A moulded plastic switching lever needs a hard core that joins it to a steel shaft without backlash, passing up to 0.6 N m in both directions at every bottle. With the shaft's downward shoulder as datum, 7.95 mm across, the shaft goes on as a stub of 6.47 mm, 5.5 mm long, with a flat 2.785 mm from its axis, and ends in an M4 thread whose screw, on a washer 9 mm across, is tightened to 1.5 N m; the lever's plastic surrounds the core from 2.5 to 5.6 mm below the shoulder, within a lobe 17 mm across. It is washed daily with cleaning agents, and the yearly need is 2,000.

Backlash goes if the screw clamps the core hard against the shoulder. So the hub is 5.8 mm long, 0.3 mm more than the stub, and the washer presses on the hub rather than on the shaft's end. The flat in its 6.5 mm hole only sets the angle and backs up the friction.

Plastic would creep under that clamping, so the hub is stainless 316, which also stands the washing. It is turned from bar, and the flatted hole is broached through.

Its outside is 11 mm, which leaves 2.25 mm of wall round the hole and 3 mm of plastic within the lobe. The rim is knurled on the lathe to pass the torque. A groove 1.1 mm wide and 0.5 mm deep lies inside the height that the plastic covers, so the lever can't slide off. A small countersink at the top clears the corner between stub and shoulder.

The model, in build123d:

```python
"""Lever hub.

Z points up along the shaft's axis, from the top of the plate that carries the shaft. The shaft's shoulder
is at Z = -15.5, and the hub reaches down from there.
"""

from build123d import *

BUSH_FLANGE_T = 1
HOUSING_END = -14.3
SHAFT_FLOAT = 0.2
SHAFT_SHOULDER = HOUSING_END - BUSH_FLANGE_T - SHAFT_FLOAT
STUB_D = 6.5
STUB_FLAT = 2.8
HUB_D, HUB_LENGTH, HUB_CHAMFER = 11, 5.8, 0.2
HUB_END = SHAFT_SHOULDER - HUB_LENGTH
HUB_GROOVE_D, HUB_GROOVE_WIDTH, HUB_GROOVE_Z = 10, 1.1, -20.1


def hub_blank():
    """The lever's hub without its hole."""
    with BuildPart() as hub:
        with BuildSketch(Plane.XY.offset(HUB_END)):
            Circle(HUB_D / 2)
        extrude(amount=HUB_LENGTH)
        chamfer(hub.edges().filter_by(GeomType.CIRCLE), HUB_CHAMFER)
        with BuildSketch(Plane.XY.offset(HUB_GROOVE_Z)):
            Circle(HUB_D)
            Circle(HUB_GROOVE_D / 2, mode=Mode.SUBTRACT)
        extrude(amount=HUB_GROOVE_WIDTH, mode=Mode.SUBTRACT)
    return hub.part


def hub_hole():
    with BuildSketch() as sketch:
        Circle(STUB_D / 2)
        with Locations((STUB_FLAT, 0)):
            Rectangle(STUB_D, STUB_D, align=(Align.MIN, Align.CENTER), mode=Mode.SUBTRACT)
    return sketch.face()


with BuildPart() as hub:
    add(hub_blank())
    extrude(Pos(0, 0, HUB_END) * hub_hole(), amount=HUB_LENGTH, mode=Mode.SUBTRACT)
    with Locations((0, 0, SHAFT_SHOULDER)):
        Cone(STUB_D / 2 + HUB_CHAMFER - 1, STUB_D / 2 + HUB_CHAMFER, 1, align=(Align.CENTER, Align.CENTER, Align.MAX), mode=Mode.SUBTRACT)

result = hub.part
```
